- Job: gives the first segment of a robot finger a soft, high-friction surface.
- Datum: knuckle axis, with X along the finger, Y to the gripping side and Z across.
- It sits on a hard plastic shell of rounded-square section, which may be recessed by up to 0.5 mm beneath it:
  - X 3: Y −9.7 to 7.2, 14.2 wide
  - X 16: Y −9.7 to 6.8, 14.4 wide
  - X 28: Y −9.1 to 6.2, 14.0 wide
  - X 39: Y −8.4 to 5.6, 13.2 wide
- On the gripping side the shell exists only from about X 9 to 26; beyond that the finger folds.
- Pivot holes of 4 mm in both flanks, at X 0 and X 32, Y 0, must stay uncovered.
- Load: 12.5 N from a bucket handle.
- Indoor use, with some skin grease and oil. Quantity: 4,000 a year.

The pad has to stay put under a sliding handle without adding much bulk. Nitrile rubber resists grease, and pressing it round a mandrel gives a seamless piece in one step.

It is 0.9 mm thick: 0.35 mm lies in a recess of the shell, whose edge keeps it from creeping, and 0.55 mm stands proud so that rubber touches first. On the gripping side it is a band about 12 mm long, just inside the ends of the shell there. Its edges sweep back along the flanks and pass clear of both pivot holes.

On the back it spreads to most of the segment's length, round a rounded opening 24 mm long. The strips at the two ends of that opening close the ring, so the pad stays in its recess while the adhesive sets. The shell narrows towards the fingertip, and the pad goes on from that end.

CAD program (CadQuery, mm):

```python
"""Finger pad."""

import math
import cadquery as cq

FIRST_SKIN = [(-7, -9.4, 7.2, 7.1, 4), (3, -9.7, 7.2, 7.1, 3.2), (16, -9.7, 6.8, 7.2, 2.7), (28, -9.1, 6.2, 7, 2.9), (39, -8.4, 5.6, 6.6, 3.2)]
FIRST_PAD_SUNK = 0.35
FIRST_PAD_PROUD = 0.55
FIRST_PAD_EDGE = [(1.8, -12, 0), (36, -12, 0), (34.6, -5.6, 2), (26, -3.5, 4), (22, 9, 0), (10.8, 9, 0), (8.5, -2, 6)]
OVAL = (20.4, 24, 12)  # white back of the first segment: middle, length, width


def section(x, y0, y1, w, fullness, slope, spans):
    """The outline across X at x. Fullness 2 is an ellipse, 6 nearly square; both halves lean in from z = 0 by slope, the draft."""
    y, half, edges = (y0 + y1) / 2, (y1 - y0) / 2, []
    for high in (w, -w):
        lean = slope * abs(high)
        turns = [k * math.pi / 400 for k in range(401)]
        rise = [abs(math.sin(t)) ** (2 / fullness) if 0 < k < 400 else 0 for k, t in enumerate(turns)]
        fine = [(x, y + (half - lean * r) * math.copysign(abs(math.cos(t)) ** (2 / fullness), math.cos(t)), high * r) for t, r in zip(turns, rise)]
        run = [0]
        for a, b in zip(fine, fine[1:]):
            run.append(run[-1] + math.dist(a, b))
        inner = []
        for k in range(1, spans):
            s = run[-1] * k / spans
            i = sum(r <= s for r in run) - 1
            inner.append([a + (b - a) * (s - run[i]) / (run[i + 1] - run[i]) for a, b in zip(fine[i], fine[i + 1])])
        ways = [cq.Vector(0, -lean, sign * high).normalized() * (run[-1] / spans) for sign in (1, -1)]
        points = [cq.Vector(*p) for p in (fine[0], *inner, fine[-1])]
        edges.append(cq.Edge.makeSpline(points, tangents=ways, parameters=list(range(spans + 1)), scale=False))
    return cq.Wire.assembleEdges(edges)


def even(rows, count):
    """Rows at even steps, on curves that pass through the given ones and never overshoot them."""
    steps = [math.hypot(b[0] - a[0], max(abs(v - u) for u, v in zip(a[1:4], b[1:4]))) for a, b in zip(rows, rows[1:])]
    rates = [[(v - u) / h for u, v in zip(a, b)] for a, b, h in zip(rows, rows[1:], steps)]
    slopes = [rates[0], *([2 * p * q / (p + q) if p * q > 0 else 0 for p, q in zip(a, b)] for a, b in zip(rates, rates[1:])), rates[-1]]
    out = []
    for i in range(count):
        s, k = i * sum(steps) / (count - 1), 0
        while k < len(steps) - 1 and s > steps[k]:
            s, k = s - steps[k], k + 1
        t, h = s / steps[k], steps[k]
        out.append([(1 + 2 * t) * (1 - t) ** 2 * a + t * (1 - t) ** 2 * h * p + t * t * (3 - 2 * t) * b + t * t * (t - 1) * h * q
                    for a, b, p, q in zip(rows[k], rows[k + 1], slopes[k], slopes[k + 1])])
    return out


def limb(rows, wall=0, past=0, count=10, spans=10):
    """The skin of a digit, alike on both sides, or what lies a wall inside it (outside, if negative): rows are
    (along, back, front, half width, fullness). past carries it beyond its open ends."""
    near = [(rows[max(k - 1, 0)], rows[min(k + 1, len(rows) - 1)]) for k in range(len(rows))]
    rows = [[r[0], *(r[i] + sign * wall * math.hypot(1, (b[i] - a[i]) / (b[0] - a[0])) for i, sign in ((1, 1), (2, -1), (3, -1))), r[4]]
            for r, (a, b) in zip(rows, near)]
    rows[0][0] -= past
    rows[-1][0] += past
    slope = math.tan(math.radians(1.5))
    return cq.Workplane(obj=cq.Solid.makeLoft([section(*r, slope, spans) for r in even(rows, count)]))


def first_pad_zone():
    """Where the rubber lies on the first segment: all round, but for the oval on its back."""
    zone = cq.Workplane("XY", origin=(0, 0, -10)).polyline([(x, y) for x, y, r in FIRST_PAD_EDGE]).close().extrude(20)
    for x, y, r in FIRST_PAD_EDGE:
        if r:
            zone = zone.edges(cq.selectors.NearestToPointSelector((x, y, 0))).fillet(r)

    middle, length, width = OVAL
    x0, half0 = middle - length / 2, width / 2 + 0.4
    x1, half1 = middle + length / 2, width / 2 - 0.5
    oval = (
        cq.Workplane("XZ", origin=(0, -2, 0))
        .polyline([(x0, -half0), (x1, -half1), (x1, half1), (x0, half0)])
        .close()
        .extrude(12)
        .edges("|Y and <X")
        .fillet(5.2)
        .edges("|Y and >X")
        .fillet(4.8)
    )
    return zone.cut(oval)


def first_pad_seat():
    return limb(FIRST_SKIN, FIRST_PAD_SUNK, past=1)


def first_pad_outside():
    return limb(FIRST_SKIN, -FIRST_PAD_PROUD).intersect(first_pad_zone())


result = first_pad_outside().cut(first_pad_seat())
```
